We need 1,600 soft sealing rings a year, two for each ball valve, one on either side of a floating ball.

The datum is the ball's centre, measured along the pipe. The ball is polished and 120 mm across. Each ring sits in a 110 mm pocket with its mouth at 42 mm and its floor at 50 mm; a 76 mm port opens in that floor.

At 19 bar the shut ball presses on the downstream ring with 9.3 kN and moves away from the upstream one. The ring must:
- touch the ball even without pressure;
- let line pressure past when it is upstream, so that only one ring is loaded;
- give way when liquid trapped round the ball warms and swells.

It works in hydrocarbon solvents and mildly acid water at -15 to 70 °C, about 40 cycles a day for eight years.

A solid ring would seal, but it would neither follow the ball nor release trapped liquid. 

Its conical face meets the ball on a circle of about 79 mm and is made to overlap it by 0.25 mm, so the ball always bends the lip back a little. The ring stands on a heel at its outer edge. From there the back is relieved, reaching 1.2 mm at the bore, which gives the lip room to bend. Under full load the pocket's floor limits that bending. I expect trapped liquid to lift the lip at 2 to 4 bar over the line, an estimate still to be tested.

Once line pressure lifts the upstream heel, it passes through four notches, 0.8 mm deep, in the rim. The bore is 77 mm, just clear of the port.

PTFE resists the solvents and slides with little friction; a glass filling reduces creep. The ring is turned from tube, and the notches are milled.

CAD program (CadQuery, mm):

```python
"""Seat. It stands on its heel, and its lip is a spring: the ball lays it back, and a few bar too many in the cavity lift it off."""

import cadquery as cq

SEAT_RIM = 54.9
SEAT_BACK = 50
SEAT_LIP, SEAT_NOSE = (38.5, 45.7), (45, 40)  # ends of the conical face, drawn free: the ball bends it back by 0.25, with 0.7 kN on a band of 1.2
HEEL_R, LIP_ROOM, NOTCH_R, NOTCH_DEEP, NOTCH_N = 52, 1.2, 3.175, 0.8, 4

SEAT_HEEL = [(SEAT_RIM, SEAT_BACK - 0.6), (SEAT_RIM - 0.6, SEAT_BACK)]
SEAT_RELIEF = [(HEEL_R, SEAT_BACK), (SEAT_LIP[0], SEAT_BACK - LIP_ROOM)]
NOTCH_CIRCLE = SEAT_RIM - NOTCH_DEEP + NOTCH_R

seat = (
    cq.Workplane("XZ")
    .polyline([SEAT_LIP, SEAT_NOSE, (SEAT_RIM, SEAT_NOSE[1]), *SEAT_HEEL, *SEAT_RELIEF])
    .close()
    .revolve(360, (0, 0, 0), (0, 1, 0))
)

# line pressure passes round the upstream seat, so that only the other one is loaded
notches = (
    cq.Workplane("XY")
    .polarArray(NOTCH_CIRCLE, 180 / NOTCH_N, 360, NOTCH_N)
    .circle(NOTCH_R)
    .extrude(SEAT_BACK)
)

result = seat.cut(notches)
```
